A saw's head slides up and down on four chromed columns, each guided by two bushes in a cast boss. Design the bush. Eight a saw makes 480 a year.

The column is 69.94 in diameter. At each end the boss has an 82 mm bore, 72 deep, open at a flat end face, which is your datum. An oil hole enters the upper bore 35 below the face, from whichever side the casting allows, and the oil runs down to the lower bush. If you press the bush in, expect its bore to close by 0.08. A rod wiper, 70 x 80 x 7, has to sit at the outer end and keep slurry out.

Travel is 350 at 17 mm/s, a few strokes a minute at most. Side load per bush stays under 2 kN.

Slow sliding on hard chrome with a little oil and some grit is work for phosphor bronze. The bush is turned from cast tube, with seat and bore in one holding so that they run true to each other.

The seat is 82.09 for the press fit and 70 long, which leaves 2 at the bottom of the boss. The bore is turned to 70.08; pressing closes it to 70.00, so the column has 0.06 to run in. At 2 kN over 70 x 77 mm the pressure is 0.4 MPa, so wear will come from dirt, not load.

A flange of 100 x 14 stops the bush on the face and gives the wiper a home: a recess 80 wide and 7 deep.

Nobody should have to line up an oil hole while pressing. A groove runs right round the outside, 35 below the flange, and two 3 mm holes lead from it to the column.

CAD program (build123d, mm):

```python
"""Column bush."""

from functools import reduce
from itertools import product as combinations
from operator import mul
from build123d import *

RIGHT = Rot(0, 90, 0)
HANGING = (Align.CENTER, Align.CENTER, Align.MAX)
PRESS = 0.09
LEAD_IN = 1
CLOSING_IN = 0.08  # a bush loses so much of its bore when it is pressed in
OUTLET_D = 3
COLUMN_D = 70
BUSH_D, BUSH_L, BUSH_FLANGE_D, BUSH_FLANGE_T, WIPER_T = 82, 70, 100, 14, 7


def places(*levels):
    """Every chain of one place from each level; a level is a place or a list of places."""
    return [reduce(mul, chain, Location()) for chain in combinations(*(v if isinstance(v, list) else [v] for v in levels))]


def holes(d, depth, *levels):
    """Holes that run from each place along its -z."""
    with Locations(*places(*levels)):
        Cylinder(d / 2, depth, align=HANGING, mode=Mode.SUBTRACT)


def stepped(outside, inside=None, start=0, lead=LEAD_IN):
    """Half the section of a turned piece; each step is a diameter and the height at which it ends. Both ends are chamfered."""
    def side(steps):
        lows = [start, *[z for _, z in steps]]
        return [point for (d, high), low in zip(steps, lows) for point in ((d / 2, low), (d / 2, high))]

    end = outside[-1][1]
    with BuildSketch(Plane.XZ) as half:
        Polygon(*side(outside), *side(inside or [(0, end)])[::-1], align=None)
        chamfer([v for v in half.vertices() if v.X > lead and min(abs(v.Y - start), abs(v.Y - end)) < 0.001], lead)
    return half.sketch


seat, middle = BUSH_D + PRESS, -BUSH_L / 2
outside = [(seat, middle - 3), (BUSH_D - 3, middle + 3), (seat, 0), (BUSH_FLANGE_D, BUSH_FLANGE_T)]
with BuildPart() as bush:
    revolve(stepped(outside, [(COLUMN_D + CLOSING_IN, BUSH_FLANGE_T - WIPER_T), (COLUMN_D + 10, BUSH_FLANGE_T)], -BUSH_L), Axis.Z)
    holes(OUTLET_D, BUSH_D, Pos(BUSH_D / 2, 0, middle), RIGHT)

result = bush.part
```
